Needed: 120 gears a year for the joint drives of a robot arm. Each takes torque from a hardened motor pinion of module 1.5 with 20 teeth, 14 mm wide, at 48.75 mm centre distance, and passes it to a 20.02 mm shaft with a 6 mm key. The shaft gets 50 N m in steady work and 72 N m at peak, at about 9 rpm, in both directions. Along the shaft there are 16 mm between a 26 mm collar and the wall that holds the next bearing. The gears run in grease inside a closed case.

The centre distance gives 2 x 48.75 / 1.5 - 20 = 45 teeth, a ratio of 2.25. Steady torque puts 50 / 0.03375 = 1,480 N on the teeth. Over a 14 mm face against so small a pinion, I reckon the contact pressure at about 950 MPa. That is too much for tempered steel alone, so the gear is 42CrMo4 with hardened teeth.

The face is as wide as the pinion's, 14 mm, and leaves 2 mm to the bearing's wall. There is no room for a hub, and none is needed: the gear is a plain disc that stands against the collar.

The blank is turned, its keyway broached and its teeth hobbed. After hardening the bore is ground to 20 mm, so the shaft presses in with 0.02 mm, and press fit and key share the torque. The bore has a 0.5 mm lead-in on one face.

CAD program (FreeCAD, mm):

```python
"""First gear."""

import math
import FreeCAD as App
import Part
from FreeCAD import Vector

LEAD = 0.5  # lead-in chamfer of seats and shaft ends
BACKLASH = 0.08  # taken off each gear's teeth, in modules
FIRST_MODULE = 1.5
FIRST_TEETH = 45
GEAR_T = 14
FIRST_BORE = (20, 6, 12.8)


def polar(r, angle):
    return Vector(r * math.cos(math.radians(angle)), r * math.sin(math.radians(angle)), 0)


def joined(marks):
    edges = []
    for mark, following in zip(marks, marks[1:] + marks[:1]):
        if len(mark) == 3:
            edges.append(Part.Arc(*mark).toShape())
        edges.append(Part.LineSegment(mark[-1], following[0]).toShape())
    return Part.Face(Part.Wire(edges))


def half_tooth(module, count, radius, angle=20):
    """Half the angle that an involute tooth takes up at that radius."""
    r = module * count / 2

    def involute(at_radius):
        a = math.acos(min(1, r * math.cos(math.radians(angle)) / at_radius))
        return math.tan(a) - a

    return math.degrees((math.pi / 2 - BACKLASH) / count + involute(r) - involute(radius))


def teeth(module, count, angle=20):
    """An involute gear's face, with a tooth on +x."""
    r = module * count / 2
    base, tip, root = r * math.cos(math.radians(angle)), r + module, r - 1.25 * module
    low = max(base, root + 0.25 * module)
    flank = [(radius, half_tooth(module, count, radius, angle)) for radius in (low, (low + tip) / 2, tip)]
    foot = (root, flank[0][1] + math.degrees(0.12 * module / root))
    marks = []
    for k in range(count):
        def spot(point, side):
            return polar(point[0], 360 * k / count + side * point[1])

        marks += [[spot(foot, -1)], [spot(p, -1) for p in flank], [spot(p, 1) for p in flank[::-1]], [spot(foot, 1)]]
    return joined(marks)


def seat(piece, d, depth):
    """Cuts a bore with a lead-in at its top, from z = depth down to z = 0."""
    piece = piece.cut(Part.makeCylinder(d / 2, depth))
    return piece.cut(Part.makeCone(d / 2, d / 2 + LEAD, LEAD, Vector(0, 0, depth - LEAD)))


def keyway(piece, width, to, t):
    """Through a hub, on the +x side of its bore (DIN 6885)."""
    return piece.cut(Part.makeBox(to, width, t, Vector(0, -width / 2, 0)))


def spur_gear(module, count, t, bore, key_width, key_to):
    gear = teeth(module, count).extrude(Vector(0, 0, t))
    gear = seat(gear, bore, t)
    return keyway(gear, key_width, key_to, t)


result = spur_gear(FIRST_MODULE, FIRST_TEETH, GEAR_T, *FIRST_BORE)
Part.show(result)
```
